Inside a servo motor's wiring room, leads must be kept off the turning end of the shaft, and three small lead sockets need a fixed place where they can be unplugged by hand; 1,500 motors a year. Heights count from the bearing wall: the resolver is 32 mm across and reaches 12.2, its leads come out at up to 10, the turning screw head ends at 18.7 and the cover lies at 29; the wall has M3 threads at x ±22.5, y 0, and clamps with screws up to 7 high stand between. The sockets are 5 mm high and 11, 7.5 and 4.5 wide, centred at x 8, -4.5 and -13, each with a waist 0.5 mm deep and 4.1 long; the room gets hot, and the part must insulate and not feed a fire.

A cup on two posts leaves the wall free for clamps and leads. Its rim starts at 11, above the leads, and its 32.8 mm bore slips over the resolver. The inside of its top is at 20, 1.3 mm above the turning screw.

The top, at 21.5, is the shelf for the sockets. A pair of hooks takes each one by its waist, so it can't slide when its plug is drawn. The arms are 0.9 mm thick and about 5 mm long. Springing 0.4 mm aside strains them by 1.5 x 0.9 x 0.4/5² = 2%, which nylon bears. The hooks end at 27.7, below the cover.

PA6 V0 insulates, resists fire and makes good snap arms, and moulding forms cup, posts and hooks in one shot. A window under each socket lets the core reach up and shape the hooks' undersides, so the mould opens straight, without slides. Walls are 1.5 mm, with 1 degree of draft.

The part in FreeCAD (millimetres):

```python
"""Resolver guard. A cup over all that turns, on two posts; a pair of hooks on its top takes each socket by the waist"""

from math import radians, tan
import FreeCAD as App
import Part
from FreeCAD import Vector

EDGE = 0.3
CLAMP_BORE = 3.4
GUARD_BORE, GUARD_T, GUARD_RIM, GUARD_H, GUARD_DRAFT = 32.8, 1.5, 11, 21.5, 1
POST_D, POST_H, POST_HOLES = 7.5, GUARD_RIM + GUARD_T, [(-22.5, 0), (22.5, 0)]
ARM_T, ARM_W, ARM_AT, ARM_PLAY, HOOK_OVER, HOOK_H = 0.9, 4, 2, 0.05, 0.4, 1.2
PLUGS = {
    "Power": (8, 11, [(3.5, 0), (0, 0), (-3.5, 0)]),
    "Resolver": (-4.5, 7.5, [(u, v) for u in (2, 0, -2) for v in (-1, 1)]),
    "Thermistor": (-13, 4.5, [(-1, 0), (1, 0)]),
}
PLUG_H = 5
WAIST_DEPTH = 0.5


def drafted_cylinder(radius, height, z):
    """A round boss that narrows upwards by the draft."""
    return Part.makeCone(radius, radius - height * tan(radians(GUARD_DRAFT)), height, Vector(0, 0, z))


def drafted_block(width, depth, height, base):
    """A block that narrows upwards by the draft on all four sides, centred on its base point."""
    x, y, lean = width / 2, depth / 2, height * tan(radians(GUARD_DRAFT))
    block = Part.makeWedge(-x, 0, -y, -y + lean, -x + lean, x, height, y, y - lean, x - lean)
    block.rotate(Vector(0, 0, 0), Vector(1, 0, 0), 90)
    block.translate(base)
    return block


def guard_hollow():
    """The guard's inside, with the window under each socket through which the mould forms its hooks."""
    floor = GUARD_H - GUARD_T
    hollow = drafted_cylinder(GUARD_BORE / 2, floor - GUARD_RIM, GUARD_RIM)
    windows = [
        drafted_block(
            width - 2 * WAIST_DEPTH + 6 * ARM_PLAY,
            ARM_W + 2 * EDGE,
            GUARD_T + PLUG_H + ARM_PLAY,
            Vector(x, ARM_AT, floor),
        )
        for x, width, _ in PLUGS.values()
    ]
    return hollow.multiFuse(windows)


def post_flange():
    """The flat bar with round ends that joins the posts to the cup."""
    (x1, _), (x2, _) = POST_HOLES
    r, z = POST_D / 2, GUARD_RIM
    outline = Part.Wire([
        Part.makeLine(Vector(x1, -r, z), Vector(x2, -r, z)),
        Part.Arc(Vector(x2, -r, z), Vector(x2 + r, 0, z), Vector(x2, r, z)).toShape(),
        Part.makeLine(Vector(x2, r, z), Vector(x1, r, z)),
        Part.Arc(Vector(x1, r, z), Vector(x1 - r, 0, z), Vector(x1, -r, z)).toShape(),
    ])
    return Part.Face(outline).extrude(Vector(0, 0, GUARD_T))


def hook_pair(x, width):
    """Two hooks that face each other: a drafted block with the room for the socket cut out."""
    waist = width / 2 - WAIST_DEPTH
    outer = waist + 3 * ARM_PLAY + ARM_T
    block = drafted_block(2 * outer, ARM_W, PLUG_H + HOOK_H, Vector(x, ARM_AT, GUARD_H))
    left, right = [], []
    for h, inner in ((0, waist - HOOK_OVER), (PLUG_H + EDGE, waist - HOOK_OVER), (PLUG_H + HOOK_H, waist + ARM_PLAY)):
        lean = h * tan(radians(GUARD_DRAFT))
        left.append(Vector(x - inner - lean, ARM_AT - ARM_W, GUARD_H + h))
        right.append(Vector(x + inner + lean, ARM_AT - ARM_W, GUARD_H + h))
    outline = Part.makePolygon(right + left[::-1] + right[:1])
    gap = Part.Face(outline).extrude(Vector(0, 2 * ARM_W, 0))
    return block.cut(gap)


guard = drafted_cylinder(GUARD_BORE / 2 + GUARD_T, GUARD_H - GUARD_RIM, GUARD_RIM)
guard = guard.fuse(post_flange())
for x, y in POST_HOLES:
    post = Part.makeCone(POST_D / 2 - GUARD_RIM * tan(radians(GUARD_DRAFT)), POST_D / 2, GUARD_RIM, Vector(x, y, 0))
    hole = Part.makeCone(CLAMP_BORE / 2 + POST_H * tan(radians(GUARD_DRAFT)), CLAMP_BORE / 2, POST_H, Vector(x, y, 0))
    guard = guard.fuse(post).cut(hole)
for x, width, _ in PLUGS.values():
    guard = guard.multiFuse(hook_pair(x, width).Solids)
guard = guard.cut(guard_hollow())

result = guard.removeSplitter()
Part.show(result)
```
